- Where: on the foot bar of a reclining garden chair, under the sitter's heels.
- Why: bare painted tube is hard, turns hot in the sun and gets scratched.
- Bar: steel tube, 22 mm outside, 1.0 mm wall, straight for 177 mm to each side of its middle before it bends. It may be drilled.
- Load: both lower legs of a 120 kg person, about 140 N, with heels that rub and push sideways.
- It must not turn or creep along the bar.
- It goes on after the frame is painted.
- One for each chair, 100,000 a year.

A constant section over a straight bar suits extrusion, which needs no mould and is sawn to length. I use PVC, which is cheap and stands weather.

The section is a C, 22 mm inside with a 2.5 mm wall. Its mouth is 20.4 mm wide, so it snaps over the finished tube from the side. Spreading it by 1.6 mm strains the wall by under 1 %: 1.6 x 2.5 / (π x 12.25²) is 0.85 %.

At 310 mm long it leaves 22 mm of straight bar at each end, clear of the bends. A snap fit alone would turn under rubbing heels. Two 5 mm holes, 87 mm either side of the middle, take blind rivets into the bar. Opposite the mouth, their steel heads, about 10 mm wide and 2 mm high, would sit right under the heels, where they press, rub and turn hot in the sun. So both holes lie 80° round the bar from there, away from the seat: the heads are clear below the heels, and about 4 mm of wall is left between hole and mouth. I ask the bar's designer to turn its two 5 mm holes by the same 80°.

CAD program (OpenSCAD, mm):

```openscad
// Foot cover.

$fn = 96;

TUBE = 22;
BLIND_HOLE = 5;
COVER_LONG = 310;
COVER_WALL = 2.5;
COVER_MOUTH = 20.4;
COVER_RIVET_X = 87;
COVER_RIVET_TURN = 80; // from opposite the mouth toward +X, away from the seat: keeps the heads clear of the heels
R = TUBE / 2;
SIDES = [-1, 1]; // 1 is the sitter's left

// The wedge that opens a C toward +Y, so that it snaps over the frame tube.
module clip_mouth(mouth) {
    lip = sqrt(R * R - mouth * mouth / 4);
    polygon([[0, 0], [mouth, 2 * lip], [0, 3 * TUBE], [-mouth, 2 * lip]]);
}

module rivet_holes() {
    rotate([0, 0, COVER_RIVET_TURN])
        for (s = SIDES)
            translate([0, 0, s * COVER_RIVET_X])
                rotate([90, 0, 0])
                    cylinder(d = BLIND_HOLE, h = TUBE);
}

module cover() {
    difference() {
        linear_extrude(height = COVER_LONG, center = true)
            difference() {
                circle(r = R + COVER_WALL);
                circle(r = R);
                clip_mouth(COVER_MOUTH);
            }
        rivet_holes();
    }
}

cover();
```
